This part hangs a mower's blade carrier on the engine's crankshaft. Heights are measured downward from the underside of the belt pulley, which the part must press against the shaft's shoulder.

- Crankshaft: 25 mm, ending at 28, with an 8 x 7 key reaching to 24 and a 3/8-24 thread in its end.
- Centre bolt: head 6 high, on a washer 33 across and 8 thick. Neither may hang below 46.
- Carrier and height spacer: each 8 thick with a 40 mm bore and four 9 mm holes on a 72 mm circle. They stack in either order from 30 to 46 and must stay centred.
- A guard plate at 12 to 14 has a 50 mm opening round the shaft.
- Torque 14 N m peak at 3,300 rpm, with blade strikes. Wet grass.
- 200 a year.

Everything here is round and has to run true, so I turn it from C45 bar in one piece, then broach the keyway, tap and zinc plate.

The 44 mm hub passes the guard's opening with 3 mm all round, a narrow gap for grass. Its 25 mm bore ends at 32, 4 mm past the crankshaft, so the washer can't bottom on the shaft and the centre bolt always pulls the hub against the pulley. Below that a 34 mm recess, 14 mm deep, hides washer and bolt head exactly.

The flange is 96 mm across and 8 mm thick, with four M8 threads. Under it a 39.6 mm spigot, 16 mm long, centres spacer and carrier whichever comes first.

At 14 N m the key pushes with 1.1 kN. On about 20 x 3 mm of keyway flank that is 19 MPa, which leaves room for blade strikes.

CAD program (FreeCAD, mm):

```python
"""Blade adapter. z runs upward from the ground; the pulley's underside, from which the brief measures downward, is at z = 128."""

import math
import FreeCAD as App
import Part
from FreeCAD import Vector

KEYWAY = {4: (2.5, 1.8), 5: (3, 2.3), 6: (3.5, 2.8), 8: (4, 3.3)}  # DIN 6885: depth in the shaft and in the hub
THICK_PLATE = 8
CRANK_D = 25
CRANK_SHOULDER = 148
CRANK_KEY = (8, 7, 40)
PULLEY_W = 20
PULLEY_Z = CRANK_SHOULDER - PULLEY_W
ADAPTER_HUB, ADAPTER_FLANGE, ADAPTER_SPIGOT, CARRIER_PCD, CARRIER_Z = 44, 96, 40, 72, 82
RECESS_D, WASHER_SEAT = 34, CARRIER_Z + 14  # the centre bolt and its washer lie inside the adapter
FLANGE_Z, FLANGE_TOP = (CARRIER_Z + k * THICK_PLATE for k in (2, 3))


def polar(radius, degrees):
    return radius * math.cos(math.radians(degrees)), radius * math.sin(math.radians(degrees))


def half_section(points):
    """The half section (radius, z) of a round piece."""
    corners = [Vector(r, 0, z) for r, z in points]
    return Part.Face(Part.makePolygon(corners + corners[:1]))


def hub_keyway(bore, key, height):
    return Part.makeBox(bore / 2 + KEYWAY[key[0]][1], key[0], height, Vector(0, -key[0] / 2, 0))


def rod(at, d, z0, z1):
    """A cylinder along z."""
    return Part.makeCylinder(d / 2, abs(z1 - z0), Vector(*at, min(z0, z1)))


def stepped(steps, lead=0.5):
    """The outline (radius, z) of a shaft from (diameter, from, to) steps, with a lead-in on each end and each rise toward its thickest step."""
    thickest = max(range(len(steps)), key=lambda k: steps[k][0])
    points = []
    for k, (d, z0, z1) in enumerate(steps):
        r = d / 2
        opens_low = k <= thickest and (k == 0 or d - steps[k - 1][0] > 3 * lead)
        opens_high = k >= thickest and (k == len(steps) - 1 or d - steps[k + 1][0] > 3 * lead)
        points += [(r - lead, z0), (r, z0 + lead)] if opens_low else [(r, z0)]
        points += [(r, z1 - lead), (r - lead, z1)] if opens_high else [(r, z1)]
    return points


def bore_outline(d, z0, z1, lead=0.5):
    return [(d / 2 + lead, z0), (d / 2, z0 + lead), (d / 2, z1 - lead), (d / 2 + lead, z1)]


ADAPTER_STEPS = ((ADAPTER_SPIGOT - 0.4, CARRIER_Z, FLANGE_Z), (ADAPTER_FLANGE, FLANGE_Z, FLANGE_TOP), (ADAPTER_HUB, FLANGE_TOP, PULLEY_Z))
ADAPTER_BORE = [*bore_outline(RECESS_D, CARRIER_Z, WASHER_SEAT)[:2], (RECESS_D / 2, WASHER_SEAT), *bore_outline(CRANK_D, WASHER_SEAT, PULLEY_Z)]
CARRIER_BOLTS = [polar(CARRIER_PCD / 2, 45 + 90 * k) for k in range(4)]

section = half_section(stepped(ADAPTER_STEPS, 1) + ADAPTER_BORE[::-1])
adapter = section.revolve(Vector(0, 0, 0), Vector(0, 0, 1), 360)
adapter = adapter.cut(hub_keyway(CRANK_D, CRANK_KEY, PULLEY_Z))
for at in CARRIER_BOLTS:
    adapter = adapter.cut(rod(at, 8, FLANGE_Z, FLANGE_TOP))

result = adapter
Part.show(result)
```
